Levelling links on a palletizing robot swing on pairs of taper roller bearings. This part keeps the two outer rings of a pair apart.

- The housing bore is 71.97 mm. The outer rings' thick faces look at each other, 20 mm apart; one of them is the datum.
- Each face is flat from 57.6 to 69 mm diameter.
- Inside runs a second distance piece for the inner rings. It is 22.5 mm long and 61 mm across its rib, and moves with the pin.
- The difference between both lengths sets the bearings' preload.
- Worst load: 60 kN across the pivot, which drives the rings together with about 9.4 kN.
- It must slide in by hand, and the space is greased.
- Four per robot, so 2,400 a year.

Preload depends on this part's length, so its two faces must be flat, parallel and 20 mm apart. That suggests a plain ring turned from C45 tube, with no feature that could disturb either face.

The outside is 71.9 mm. It slides into the bore with 0.07 mm of play and centres itself. The bore is 62 mm, which leaves 0.5 mm all round the rib of the inner piece.

Chamfers of 0.5 mm clear the corners. What remains in contact runs from 63 to 69 mm diameter, or 622 mm². At 9.4 kN that is 15 MPa, so the ring hardly shortens and the preload stays. Hardening would add nothing here. The ring is blackened against rust before the grease goes in.

CAD program (build123d, mm):

```python
"""Pivot spacer."""

from typing import NamedTuple
from build123d import *

class Flat(NamedTuple):
    """An oblong cut that rises from its floor."""
    floor: Plane
    long: float
    wide: float
    high: float
    corner: float = 10


class Turned(NamedTuple):
    """Steps (diameter, from, to) along z outside and inside, grooves in the outside, the chamfer of the corners and the radius at the shoulders."""
    outside: list
    inside: list = []
    grooves: list = []
    chamfer: float = 0.8
    root: float = 0


LEAD_IN = 0.8


def grid(long, wide):
    return [(x * long / 2, y * wide / 2) for x, y in ((-1, -1), (1, -1), (1, 1), (-1, 1))]


PIVOT_SPACER = Turned([(71.9, 0, 20)], [(62, 0, 20)], chamfer=0.5)


def outline(corners, radius=0):
    """A polygon through corners (x, y) or (x, y, own radius)."""
    face = Face(Wire.make_polygon([c[:2] for c in corners]))
    for corner in corners:
        if r := corner[2] if len(corner) > 2 else radius:
            face = face.fillet_2d(r, [face.vertices().sort_by_distance((*corner[:2], 0))[0]])
    return face


def oblong(long, wide, centre=(0, 0), radius=8):
    return Pos(centre) * outline(grid(long, wide), radius)


def prism(face, z0, z1):
    return Solid.extrude(Pos(0, 0, z0) * face, (0, 0, z1 - z0))


def spun(corners, about=Plane.XY):
    """Corners (r, z) or (r, z, radius), revolved about the plane's z."""
    return about.location * Solid.revolve(Plane.XZ * outline(corners), 360, Axis.Z)


def hole_shape(holes):
    r = (holes.d - holes.pitch) / 2
    mouth = [(holes.d / 2, 0), (holes.d / 2, -holes.thread), (r, -holes.thread)] if holes.thread else [(r, 0)]
    if holes.sink:
        mouth = [(holes.sink / 2, 0), (r, r - holes.sink / 2)]
    return spun([(0, 0), *mouth, (r, -holes.depth), (0, -holes.depth - 0.6 * r)])


def cut_shape(cut):
    if isinstance(cut, Flat):
        return cut.floor.location * prism(oblong(cut.long, cut.wide, radius=cut.corner), 0, cut.high)
    r = cut.d / 2
    rim = [(r, cut.high - LEAD_IN), (r + LEAD_IN + 0.2, cut.high + 0.2), (0, cut.high + 0.2)] if cut.fit and not cut.shoulder else [(r, cut.high), (0, cut.high)]
    return spun([(0, 0), (r, 0), *rim], cut.floor)


def mill(cuts):
    """Takes faces, seats and pockets out of the piece that is being built."""
    if cuts:
        add([cut_shape(cut) for cut in cuts], mode=Mode.SUBTRACT)


def drill(*patterns):
    """Takes patterns of holes out of the piece that is being built."""
    add([place * shape for holes in patterns for shape in [hole_shape(holes)] for place in holes.places], mode=Mode.SUBTRACT)


def stepped(steps, chamfer_size, side=1, blind=(False, False)):
    """Corners (r, z) along steps, with those that stand out chamfered; side is -1 in a bore."""
    corners = []
    for k, (d, z0, z1) in enumerate(steps):
        for end, z, way, other in ((0, z0, 1, k - 1), (1, z1, -1, k + 1)):
            proud = side * (d - steps[other][0]) > 3 * chamfer_size if 0 <= other < len(steps) else not blind[end]
            corners += [(d / 2 - side * chamfer_size, z), (d / 2, z + way * chamfer_size)][::way] if proud else [(d / 2, z)]
    return corners


def bore_line(shape):
    blind = shape.inside[0][1] > shape.outside[0][1], shape.inside[-1][2] < shape.outside[-1][2]
    return stepped(shape.inside, shape.chamfer, -1, blind)


def roots(shape):
    """The inside corners (r, z) of the shoulders that are high enough for a radius."""
    return [(min(a[0], b[0]) / 2, a[2]) for a, b in zip(shape.outside, shape.outside[1:]) if shape.root and abs(a[0] - b[0]) > 8]


shape = PIVOT_SPACER
cuts = ()
holes = ()

with BuildPart() as piece:
    with BuildSketch(Plane.XZ):
        line = stepped(shape.outside, shape.chamfer)
        add(outline([(0, line[0][1]), *[(*corner, shape.root if corner in roots(shape) else 0) for corner in line], (0, line[-1][1])]))
        if shape.inside:
            line = bore_line(shape)
            Polygon((0, line[0][1]), *line, (0, line[-1][1]), align=None, mode=Mode.SUBTRACT)
        for d, z0, z1 in shape.grooves:
            with Locations((d / 2, z0)):
                Rectangle(d, z1 - z0, align=(Align.MIN, Align.MIN), mode=Mode.SUBTRACT)
    revolve(axis=Axis.Z)
    mill(cuts)
    if holes:
        drill(*holes)

result = piece.part
```
